- Turning output of a small rotary drive in a robot's arm; passes up to 40 N m from the gear to the next link.
- Datum: drive axis, z = 0 at the housing's front face, output upward.
- Bearing inner ring: bore 25 mm, z = -2 to -10. It has to be clamped between this part and the gear's carrier.
- Carrier: front face at z = -7.5, inside the bearing. On 18 mm it has three M3 threads at 60°, 180° and 300°, and three 4 mm pegs, 4.4 high, between them.
- Seal lip: runs on 34 mm at z = -0.5 to 2.5, for the drive's life.
- Next link: seats 2 mm deep on 34 mm, with its floor at z = 7. Six M3 screws on 29 mm, the first at 30°, and a 2 mm pin at 0°.
- Encoder tube: 10 mm outside, 9 inside, enters from behind and ends at z = 4. Leads run through it.
- Six per robot, 3,000 a year.

The seal needs a hard, round surface and the arm needs low mass. A steel flange would do the first only, so this is 7075-T6, turned, drilled and hard-anodised.

The 34 mm head serves as seal track and as pilot for the link. Behind it a 25 mm hub enters the bearing and stops at z = -7.35, 0.15 mm short of the carrier. The three carrier screws therefore clamp the bearing's inner ring and not the hub's end. Their heads sit in 6 mm deep counterbores, below the face that the link lies on.

The pegs carry the torque. Each pushes with 40 / (3 × 0.009) = 1,480 N on 4 × 4.25 mm of hole wall, which is 87 MPa.

The tube is pressed in from behind against a 3 mm lip, and so can't come out forward. The mouth of the bore is flared to 11 mm, to spare the leads that twist there.

The part in OpenSCAD (millimetres):

```openscad
// Size 60 output flange.

$fn = 96;
eps = 0.01;

lead = 0.5;  // lead-in chamfer of seats, spigots and pins
drill_point = tan(20) / 2;

// M3 screws
screw_d = 3;
clearance = 3.4;  // ISO 273
cap_head = 5.5;  // ISO 4762

web = 2;
pilot_lead = 0.3;
tube_d = 10;
tube_wall = 0.5;
tube_lip = 3;
tube_bore = tube_d - 2 * tube_wall;
slip = 0.04;
peg_deep = 5;  // three pegs key the carrier to the flange
nip = 0.15;  // for the output bearing, which may be 0.075 narrow: the carrier stops so far short, and its screws clamp the rings
carrier_rim = 1.5;

bearing_bore = 25;  // crossed rollers
bearing_width = 8;
flange_d = 34;
plate = 4;  // the link's wall that it bolts to
pilot_deep = 2;  // how deep the flange sits in the next link
output_circle = 29;
dowel = 2;  // a grooved pin, which grips in a plain hole
carrier_circle = 18;
carrier_length = 12;
peg = 4;

stand = plate + 1 + pilot_deep;
mouth = tube_d + 1;
gear_front = -web - bearing_width;
carrier_front = gear_front + screw_d + 1 - carrier_rim;  // the carrier's spigot reaches into the bearing
carrier_thick = carrier_front - gear_front + carrier_rim;
carrier_seat = carrier_front + carrier_length + 0.5 - carrier_thick;

hub = bearing_bore - slip / 2;
pilot = flange_d - slip;
lip = stand - tube_lip;
end = carrier_front + nip;

// Revolves a profile of (diameter, z) about the z axis.
module turn(profile) {
    rotate_extrude()
        polygon([for (p = profile) [p[0] / 2, p[1]]]);
}

module circle_of(count, diameter, first = 0) {
    for (k = [0 : count - 1])
        rotate([0, 0, first + 360 * k / count])
            translate([diameter / 2, 0, 0])
                children();
}

// A blind hole down from z = 0, with the drill's point below its depth.
module drill(d, depth) {
    turn([[0, eps], [d, eps], [d, -depth], [0, -depth - drill_point * d]]);
}

module body() {
    turn([
        [mouth, stand],
        [pilot - 2 * pilot_lead, stand],
        [pilot, stand - pilot_lead],
        [pilot, lead - web],
        [flange_d - 2.4, -web],
        [hub, -web],
        [hub, end + lead],
        [hub - 1, end],
        [tube_d + 1, end],
        [tube_d, end + lead],
        [tube_d, lip],
        [tube_bore, lip],
        [tube_bore, stand - (mouth - tube_bore) / 2]
    ]);
}

difference() {
    body();

    // Tapped holes for the output screws
    circle_of(6, output_circle, 30)
        translate([0, 0, -web - eps])
            cylinder(d = screw_d, h = stand + web + 2 * eps);

    // Counterbored clearance holes for the carrier screws
    circle_of(3, carrier_circle, 60) {
        translate([0, 0, carrier_front])
            cylinder(d = clearance, h = stand - carrier_front);
        translate([0, 0, carrier_seat])
            cylinder(d = cap_head + 0.6, h = stand - carrier_seat + eps);
    }

    // Dowel
    translate([output_circle / 2, 0, stand])
        drill(dowel, 6);

    // Pegs
    circle_of(3, carrier_circle)
        translate([0, 0, carrier_front])
            mirror([0, 0, 1])
                drill(peg, peg_deep);
}
```
